- After winding, this part shuts one stator slot of a stepper motor toward the rotor and keeps the two coils in the slot apart. They belong to different phases.
- Datum: the motor's axis and the slot's centreline.
- The slot's mouth is 2.7 mm wide. Its lined inner edges lie 28.9 mm from the axis.
- The coils' faces start 5.2 mm apart there and diverge outward, each at 22.5° to the centreline.
- The stator is 121 mm long, and its slot lining stands 1.5 mm out of each end. The part goes in from one end.
- 72 V between phases, winding near 100 °C. The stator is dipped in varnish and baked afterwards.
- Yearly need: 160,000.

Two jobs, one folded strip: a trough whose back shuts the mouth and whose legs lie along the coils. The back is 5.2 mm wide, the whole space between the coils, so it overlaps the 2.7 mm mouth by about 1.3 mm on each side and can't fall into the bore.

The legs are 6 mm long and lean out at 22.5°, like the coils' faces. They spring against the copper and hold the wedge until the varnish sets. Where the coils are closest, each then has its own layer of film toward the other.

I use 0.25 mm polyester film, die-cut and folded twice. It is stiff enough to push in endwise and withstands 130 °C. At 124 mm the wedge is as long as the slot lining, so the mouth is covered to both ends.

The part in CadQuery (millimetres):

```python
"""Slot wedge. A trough that shuts the slot and parts the phases: y = 0 is its back, and y points away from the bore."""

import math
import cadquery as cq

STACK_LENGTH = 121  # stacked to this height within 0.3
POLES = 8
POLE_W = 11
SHOE_BACK = 26.9
SLOT_MOUTH = 2.7
FILM_T = 0.25
LINER_PLAY = 0.025  # the liner springs against the slot's walls
LINER_PROUD = 1.5  # of each end of the stack
WEDGE_H = 6
WEDGE_R = 0.5
LINING = LINER_PLAY + FILM_T
LINER_LENGTH = STACK_LENGTH + 2 * LINER_PROUD
CORE_HALF = POLE_W / 2 + LINING  # the coil lies on the liner: on this half width, and from COIL_IN outward
COIL_IN = SHOE_BACK + LINING
WIRE_PITCH = 0.95  # over the enamel
LAYERS = 3
COIL_HALF = CORE_HALF + LAYERS * WIRE_PITCH

WEDGE_LEAN = math.pi / POLES
WEDGE_AT = (COIL_IN - SLOT_MOUTH / 2 * math.sin(WEDGE_LEAN)) / math.cos(WEDGE_LEAN)
WEDGE_HALF = WEDGE_AT * math.tan(WEDGE_LEAN) - COIL_HALF / math.cos(WEDGE_LEAN)


def trough(inset):
    half = WEDGE_HALF - inset * math.tan((math.pi / 2 - WEDGE_LEAN) / 2)
    tip = (
        WEDGE_HALF + WEDGE_H * math.sin(WEDGE_LEAN) - inset * math.cos(WEDGE_LEAN),
        WEDGE_H * math.cos(WEDGE_LEAN) + inset * math.sin(WEDGE_LEAN),
    )
    return [(-tip[0], tip[1]), (-half, inset), (half, inset), tip]


wedge = (
    cq.Workplane("XY")
    .polyline(trough(0) + trough(FILM_T)[::-1])
    .close()
    .extrude(LINER_LENGTH)
)
wedge = wedge.edges("|Z").edges("<<Y[-2]").fillet(WEDGE_R)  # inside the trough
wedge = wedge.edges("|Z").edges("<Y").fillet(WEDGE_R + FILM_T)  # on its back

result = wedge
```
